Between the two belly fins of a soft robotic fish we want a cross-piece to hang a ballast reel from. The fins are silicone, and their inner faces splay 6 degrees each, wider apart towards the bottom. At 99 mm below the tail's axis they are 50.2 mm apart, and at 103 mm below it 51.0 mm.

A battery sleeve fills the space above, down to 93.5 mm below the axis. The reel weighs up to 114 g, in air when the fish is lifted out, and hangs on a loop of 0.6 mm line, 21 mm to one side of the middle. The piece shouldn't stiffen the fins or hurt a hand, and it lives in sea water. Two a year.

It joins two silicone fins, so silicone bonds to both and gives with them. The section is 4 mm high and 8 mm wide. I cut the side view by laser from 8 mm sheet, which gives the sloped ends directly: they match the 6 degree splay and meet the fins over their full face.

The reel weighs 0.114 x 9.81 = 1.1 N. Hung 21 mm off centre, it puts 46 / 50 of that on the nearer end, about 1.0 N over 4 x 8 = 32 mm², or 0.03 MPa of shear on the bond. The line hangs 4 mm from that end, so it bends the band there too: with the end held stiffly, 1.1 x 4 x (46 / 50)² = 3.7 N mm on a section modulus of 8 x 4² / 6 = 21.3 mm³, which pulls at the bond's upper edge with 0.17 MPa. Silicone adhesive bears about 1 MPa, so the bond holds.

The band is cut with a sag of 1.5 mm, and its top lies 5.5 mm below the battery sleeve at the ends and more in the middle, so the line can be looped over it.

CAD program (build123d, mm):

```python
"""Pelvic strap. A band that sags a little, with its ends cut to the slope of the fins."""

import math
from build123d import *

LEFT, RIGHT = 1, -1
SIDES = (LEFT, RIGHT)
MEMBRANE_T = 0.13  # Nafion 115
BORDER_T = 0.12
CATHOLYTE, ANOLYTE = 5, 2  # depths of the two liquids
REBATE = MEMBRANE_T + BORDER_T
ANODE_DEPTH = REBATE + ANOLYTE
FLOOR = {"dorsal": 3, "pelvic": 3, "pectoral": 1.5, "tail": 1}  # the skin under a recess
PELVIC_AT, PELVIC_SPLAY = (97, -47.5, 33), 6
STRAP_AT, STRAP_W, STRAP_T, STRAP_SAG = (154, -101), 8, 4, 1.5


def skin_t(kind, anode):
    return FLOOR[kind] + (ANODE_DEPTH if anode else CATHOLYTE)


def pelvic_place(side):
    x, y, z = PELVIC_AT
    return Pos(x, y, side * z) * Rot(-side * PELVIC_SPLAY, 0, 0) * Pos(0, 0, -side * skin_t("pelvic", side == RIGHT))


def spot(place, x=0, y=0, z=0):
    return (place * Pos(x, y, z)).position


def pelvic_gap(y):
    """From the middle between the fins to a pelvic fin's inner face, at height y."""
    top = spot(pelvic_place(LEFT), 0, 0, -skin_t("pelvic", True))
    return top.Z + (top.Y - y) * math.tan(math.radians(PELVIC_SPLAY))


high, low = [STRAP_AT[1] + way * STRAP_T / 2 for way in SIDES]
with BuildPart() as strap:
    with BuildSketch():
        with BuildLine():
            for y in (high, low):
                ThreePointArc((-pelvic_gap(y), y), (0, y - STRAP_SAG), (pelvic_gap(y), y))
            for way in SIDES:
                Line((way * pelvic_gap(high), high), (way * pelvic_gap(low), low))
        make_face()
    extrude(amount=STRAP_W, dir=(0, 0, 1))

result = strap.part
```
